The rear of a robot's fixed column needs a cover between a lower cover that ends 197 mm above the floor and a turning rim whose underside is at 516 mm. It meets a front half in the plane through the upright axis and is held on each side by two M4 threads, 12 mm behind that plane: one 234 mm up, on a bracket face 188 mm from the axis that leans out by 7°, and one 466 mm up, on a face 197 mm out that leans in by 22°. Inside, an electronics box 170 mm wide, from 312 to 396 mm up, has screw heads 176 mm behind the axis and wants 45 mm of free air behind them; the cover must stay within 300 mm of the axis, in splashes and mist, and 400 are made a year.

The walls follow the bracket faces: they flare by 7° and then close in as a 22° cone, to about 182 mm from the axis at the top. That edge stands at 513 mm, 3 mm below the turning rim.

A plain rear wall would leave only 22 to 32 mm behind the box's screw heads. So the rear swells into a domed bulge that reaches 247 mm behind the axis. Its outermost corner is about 265 mm from the axis, inside the limit.

Black ABS, 3 mm thick and vacuum-formed, suits a shell of this size at 400 a year. The bulge's left and right sides spread toward its root by about 18°, but its top and underside by only 1.2° and 1.7°, and the cover's side walls have 1.2° too. So the mould must be a hollow one: the ABS shrinks away from it as it cools and lets go, where it would grip a raised one. The bulge's rim is rounded by 7 mm. A row of eight 6 mm holes near the foot lets air in. Four 4.5 mm holes take the screws.

The model, in CadQuery:

```python
"""Upper rear shroud."""

import math
import cadquery as cq

DRAFT = 1.2  # least draft in degrees
SLOPE = math.tan(math.radians(DRAFT))
SCREW_HOLE, VENT_HOLE = 4.5, 6

SHROUD_WALL, SHROUD_HALF, SHROUD_LEVELS, SEAM = 3, 187, (26, 198, 513), 0.5  # levels: foot of the lower cover, joint between it and this one, top of this one
PLATE_TOP = 38
BULLET, BULLET_START, BULLET_BEND, BULLET_LEAN, FLARE = 251, 268, 380, 22, 7
BULGE_FACE, BULGE_APEX, BULGE_DOME, BULGE_ROOT, BULGE_SPREAD = -215, (-247, 400), 440, -70, 0.33
BULGE = [(90, 510, 24), (154, 420, 70), (124, 285, 90), (90, 248, 24)]  # one side of its outline: y, z, radius
SHROUD_SCREWS = (156, 234, 466)
SCREW_PAIR = 12
BRACKET_HALF = 18
VENTS = [(30 * k - 105, 218) for k in range(8)]


def outline(corners, x):
    """A closed wire across x with the rounded corners (y, z, radius)."""
    spots, runs = [cq.Vector(x, y, z) for y, z, _ in corners], []
    for k, (_, _, radius) in enumerate(corners):
        here = spots[k]
        back, on = (spots[k - 1] - here).normalized(), (spots[(k + 1) % len(spots)] - here).normalized()
        half = back.getAngle(on) / 2
        reach = radius / math.tan(half)
        crown = here + (back + on).normalized() * (radius / math.sin(half) - radius)
        runs.append((here + back * reach, crown, here + on * reach))
    edges = []
    for (_, _, last), (start, crown, end) in zip(runs[-1:] + runs[:-1], runs):
        edges.append(cq.Edge.makeLine(last, start))
        edges.append(cq.Edge.makeThreePointArc(start, crown, end))
    return cq.Wire.assembleEdges(edges)


def bullet_radius(z, wall=0):
    """Of the cone at the top of the shroud."""
    lean = math.radians(BULLET_LEAN)
    return BULLET - BULLET_BEND * (1 - math.cos(lean)) - (z - BULLET_START - BULLET_BEND * math.sin(lean)) * math.tan(lean) - wall / math.cos(lean)


def shroud_plan(half, z):
    """The square of a shroud; its sides fall away from the seam, for draft."""
    edge = half - half * SLOPE
    return [cq.Vector(x, y, z) for x, y in [(half, edge), (0, half), (-half, edge), (-half, -edge), (0, -half), (half, -edge)]]


def flared(z, wall=0):
    return SHROUD_HALF + (z - SHROUD_LEVELS[1]) * math.tan(math.radians(FLARE)) - wall / math.cos(math.radians(FLARE))


def upper_shroud_body(wall):
    low, high = SHROUD_LEVELS[1] - 20, SHROUD_LEVELS[2] + 20
    lean, bend = math.radians(BULLET_LEAN), BULLET_BEND - wall

    def on_bend(angle):
        return BULLET - BULLET_BEND + bend * math.cos(angle), BULLET_START + bend * math.sin(angle)

    body = (
        cq.Workplane("XZ")
        .moveTo(0, low)
        .lineTo(BULLET - wall, low)
        .lineTo(BULLET - wall, BULLET_START)
        .threePointArc(on_bend(lean / 2), on_bend(lean))
        .lineTo(bullet_radius(high, wall), high)
        .lineTo(0, high)
        .close()
        .revolve(360, (0, 0), (0, 1))
        .rotate((0, 0, 0), (0, 0, 1), 45)
    )
    foot, head = (shroud_plan(flared(z, wall), z) for z in (low, high))
    for k in range(len(foot)):
        along = foot[(k + 1) % len(foot)] - foot[k]
        side = cq.Plane(foot[k], along, along.cross(head[k] - foot[k]))
        body = body.cut(cq.Workplane(side).rect(1600, 1600).extrude(400))
    # where the flat sides meet the bullet
    body = body.edges("not (%LINE or %CIRCLE)").fillet(12 - wall)
    return body.union(bulge(wall))


def bulge(wall):
    sections = []
    for x in (BULGE_APEX[0] - 1, BULGE_ROOT):
        run = x - BULGE_FACE
        side = [(y + run * BULGE_SPREAD, z + run * SLOPE * (z - BULGE_APEX[1]) / 110, radius) for y, z, radius in BULGE]
        wire = outline(side[::-1] + [(-y, z, radius) for y, z, radius in side], x)
        sections.append(wire.offset2D(-wall * 1.03)[0] if wall else wire)
    dome = cq.Workplane("XY", origin=(BULGE_APEX[0] + BULGE_DOME, 0, BULGE_APEX[1])).sphere(BULGE_DOME - wall)
    hump = cq.Workplane(obj=cq.Solid.makeLoft(sections, True)).intersect(dome)
    return hump.faces("%SPHERE").edges().fillet(7 - wall)


def bracket_path():
    """The outer face of a shroud bracket (y, z), from its foot up."""
    edge, top = BRACKET_HALF * SLOPE, SHROUD_SCREWS[2] + 12
    on_cone = lambda z: math.sqrt(bullet_radius(z, SHROUD_WALL) ** 2 - BRACKET_HALF ** 2) - 0.02
    on_flare = lambda z: flared(z, SHROUD_WALL) - edge
    knee = top - (on_flare(top) - on_cone(top)) / (math.tan(math.radians(FLARE)) + math.tan(math.radians(BULLET_LEAN)))
    wall = SHROUD_HALF - SHROUD_WALL - edge
    return [(155, PLATE_TOP), (wall, PLATE_TOP), (wall, SHROUD_LEVELS[1] + (wall - on_flare(SHROUD_LEVELS[1])) / math.tan(math.radians(FLARE))), (on_flare(knee), knee), (on_cone(top), top)]


def on_bracket(row, across):
    """A plane on the bracket's outer face at one row of screws, z outward."""
    (y0, z0), (y1, z1) = bracket_path()[row + 1:row + 3]
    y = y0 + (y1 - y0) * (SHROUD_SCREWS[row] - z0) / (z1 - z0)
    return cq.Plane((across, y, SHROUD_SCREWS[row]), (1, 0, 0), (0, z1 - z0, y0 - y1))


SCREW_LIFT = (0.2, 0.2, 0.65)  # the shroud stands this far off the bracket's flat at each row of screws

low = SHROUD_LEVELS[1] + 1
high = SHROUD_LEVELS[2]

shroud = (
    upper_shroud_body(0)
    .cut(upper_shroud_body(SHROUD_WALL))
    .intersect(cq.Workplane("XY").box(300 - SEAM, 600, high - low, centered=(False, True, False)).translate((-300, 0, low)))
)

for row in (1, 2):
    screw = (
        cq.Workplane(on_bracket(row, -SCREW_PAIR))
        .workplane(offset=SHROUD_WALL + SCREW_LIFT[row])
        .circle(SCREW_HOLE / 2)
        .extrude(-(SHROUD_WALL + 1))
    )
    shroud = shroud.cut(screw).cut(screw.mirror("XZ"))

vents = (
    cq.Workplane("YZ", origin=(-flared(VENTS[0][1]) - 1, 0, 0))
    .pushPoints(VENTS)
    .circle(VENT_HOLE / 2)
    .extrude(SHROUD_WALL + 2)
)

result = shroud.cut(vents)
```
